- Turns the ball of a vacuum valve from a knob on the front panel, and keeps air out on the way.
- Datum: ball's centre, z toward the user.
- Ball: slot 3 wide, floor at z 5; the ball's top is at 7.5.
- Body: bore 8 up to z 19, then a recess 11 wide up to z 21.
- A fixed plate with a hole of 8.3 covers the recess from z 21.
- O-ring: 5.5 inside, 1.5 thick, sealing in the body's bore.
- Knob: round hole of 8.2 with two flats 6 apart, from z 38.5 to 50, held by an M3 x 12 screw whose head seats 6.5 above the stem's end.
- Torque 1 N m over 90°. Vacuum below the seal, room air above; water vapour.
- 2,000 a year.

Vapour reaches the lower end, and the seal needs a smooth journal that stays so. Stainless 303 gives both and cuts freely on the lathe.

The journal is 7.94, running in the 8 bore. A groove 5.6 in diameter and 2 wide, centred at z 13.5, leaves 1.2 mm for the 1.5 O-ring, a squeeze of a fifth. Journal, groove and collar are turned in one chucking, so the seal runs true.

The collar, 10.6 across and 1.8 thick, sits in the recess. Its lower face keeps the air from pushing the stem onto the ball; the cover plate keeps it from coming out, with 0.2 of play.

At the bottom, two flats leave a tang of 2.9 from z 5.2 to 8. At 1 N m it sees about 60 MPa in shear. Flats of 5.9 from z 38 to 50 drive the knob. They are milled in line with the tang, so the knob shows where the ball stands. The end is tapped M3, 8 deep.

The model, in CadQuery:

```python
"""Valve stem."""

import cadquery as cq

RUN, SLIP, LEAD = 0.06, 0.1, 0.5  # play of running and slip fits, off the shaft; lead-in chamfer
BODY_TOP = 21
STEM_D = 8
STEM_FLATS = 6
STEM_STEP = 38
STEM_END = 50
STEM_SEAT_D = 11
STEM_SEAT_H = 2
STEM_RING_Z = 13.5
TANG_FLATS = (2.9, 5.2, 8)
KNOB_FLATS = (STEM_FLATS - SLIP, STEM_STEP, STEM_END)


def tapped_hole(d, pitch, mouth, end):
    """Corners of a tapped hole, from its mouth down. The core drill goes on by spare, and leaves its point."""
    core, spare = d - pitch, 3 * pitch
    floor = end - spare
    return [(d / 2, mouth), (d / 2, end), (core / 2, end), (core / 2, floor), (0, floor - 0.3 * core)]


def flats(across, z0, z1):
    """Two flats that face +x and -x."""
    return cq.Workplane("XY", origin=(0, 0, z0)).rarray(across + 10, 1, 2, 1).rect(10, 40).extrude(z1 - z0)


r, rim, collar, low, high = (STEM_D - RUN) / 2, STEM_SEAT_D / 2 - 0.2, BODY_TOP - STEM_SEAT_H, STEM_RING_Z - 1, STEM_RING_Z + 1
tip = TANG_FLATS[1]
profile = [
    (0, tip), (r - LEAD, tip), (r, tip + LEAD),
    (r, low), (2.8, low), (2.8, high), (r, high),
    (r, collar), (rim, collar), (rim, BODY_TOP - 0.2), (r, BODY_TOP - 0.2),
    (r, STEM_END - LEAD), (r - LEAD, STEM_END),
    *tapped_hole(3, 0.5, STEM_END, STEM_END - 8),
]

result = (
    cq.Workplane("XZ")
    .polyline(profile)
    .close()
    .revolve(360, (0, 0, 0), (0, 1, 0))
    .cut(flats(*TANG_FLATS))
    .cut(flats(*KNOB_FLATS))
)
```
